The revolving nosepiece of a microscope needs a fixed half. Its axis is the datum, with z = 0 on the thin plate that covers the arm's seat and z growing toward the objectives.

- Arm: M3 threads at (−8, ±25.5).
- Rotor: runs on 24 balls of 2.381 mm, at 34.5 mm radius, centres at z 12.15. Its rim surrounds this part from z 4.5 on, with a 73.6 mm bore.
- Centre stud: M6, shoulder at z 11.3, pulled with 46 N by the rotor's spring.
- Detent: 5 mm ball on a spring of 4.7 mm diameter, at 29.5 mm radius and 225 degrees. The spring stands at z 2.7 and pushes with 6 N.
- Light: a beam 10 mm wide crosses z = 0 at x −13.8, leaning 24 degrees outward.

The balls must run true, because they centre the objectives. Stray light is unwelcome. Dry rooms, 20,000 a year.

The dish has to tie four things to one axis: ball track, stud, detent and arm seat. Die-cast aluminium gives the bowl shape cheaply. The faces that matter are then machined, and black paint dulls the rest.

A 4 mm floor lies on the arm's cover plate. From it rise a rim and a 19 mm hub, both faced to z 11.3. The hub gives the M6 stud a thread through its full height. The rim carries the ball groove, cut with a 1.25 mm radius for balls of 1.19 mm and only 0.34 mm deep, so the balls roll with little rubbing.

The rim is at most 73.4 mm across and tapers with its draft, which keeps it clear of the rotor's 73.6 mm bore.

The detent bore is reamed to 5.02 mm and 8.5 mm deep, in a boss of its own, so the ball slides without rattling. A drafted hole about 15 mm wide, centred at x −15.3, lets the leaning beam through.

The part in CadQuery (millimetres):

```python
"""Nosepiece dish."""

from math import cos, radians, sin, tan
import cadquery as cq

STOCK = 0.4  # left on a casting where it is machined
SIDES = (-1, 1)


def polar(radius, angle):
    return radius * cos(radians(angle)), radius * sin(radians(angle))


ROTOR_LEDGE = 13
DISH_D, DISH_PARTING = 73.4, 3
DISH_T, DISH_H, DISH_SCREWS = 4, 11.3, [(-8, s * 25.5) for s in SIDES]
ROTOR_HUB_D = 19
RACE_R = 34.5
RACE_Z = (DISH_H + ROTOR_LEDGE) / 2
RACE_BALL = 2.381
RACE_GROOVE = 2.5
DETENT_R = 29.5
DETENT_ANGLE = 225
DETENT_BALL = 5
DETENT_FLOOR = 2.7
DISH_TAP = 6


def peg(place, d, z, angle):
    """A boss or core pin of diameter d at z[0], narrowing toward z[1]."""
    end_r = d / 2 - abs(z[1] - z[0]) * tan(radians(angle))
    (z0, r0), (z1, r1) = sorted([(z[0], d / 2), (z[1], end_r)])
    return cq.Workplane(obj=cq.Solid.makeCone(r0, r1, z1 - z0, cq.Vector(*place, z0)))


top = DISH_H + STOCK
detent = polar(DETENT_R, DETENT_ANGLE)

# The casting
dish = (
    cq.Workplane("XZ")
    .polyline([
        (0, -STOCK),
        (61 / 2, -STOCK),
        (DISH_D / 2, DISH_PARTING),
        ((DISH_D - 0.4) / 2, top),
        (64.4 / 2, top),
        (63.4 / 2, DISH_T + 2),
        (59.4 / 2, DISH_T),
        ((ROTOR_HUB_D + 0.6) / 2, DISH_T),
        (ROTOR_HUB_D / 2, top),
        (0, top),
    ])
    .close()
    .revolve(360, (0, 0), (0, 1))
    .union(peg(detent, 9, (DISH_T, top), 2))
    .cut(peg((-15.3, 0), 16, (ROTOR_LEDGE, -1), 2.5))
)
for place in DISH_SCREWS:
    dish = dish.cut(peg(place, 3.8, (DISH_T, -1), 3))

# Faced top and bottom
dish = dish.intersect(
    cq.Workplane("XY").box(2 * DISH_D, 2 * DISH_D, DISH_H, centered=(True, True, False))
)

# The balls' groove
race = cq.Workplane(obj=cq.Solid.makeTorus(
    RACE_R, RACE_GROOVE / 2, cq.Vector(0, 0, RACE_Z + (RACE_GROOVE - RACE_BALL) / 2)
))

# The tapped hole through the hub
tapped = cq.Workplane("XY", origin=(0, 0, -1)).circle(DISH_TAP / 2).extrude(DISH_H + 2)

# The detent ball's hole, with its drill point
detent_d = DETENT_BALL + 0.02
detent_z = DETENT_FLOOR + 0.1
detent_hole = (
    cq.Workplane("XZ", origin=(*detent, 0))
    .polyline([
        (0, DISH_H + 0.5),
        (detent_d / 2, DISH_H + 0.5),
        (detent_d / 2, detent_z),
        (0.1 / 2, detent_z - 0.3 * detent_d),
        (0, detent_z - 0.3 * detent_d),
    ])
    .close()
    .revolve(360, (0, 0), (0, 1))
)

result = dish.cut(race).cut(tapped).cut(detent_hole)
```
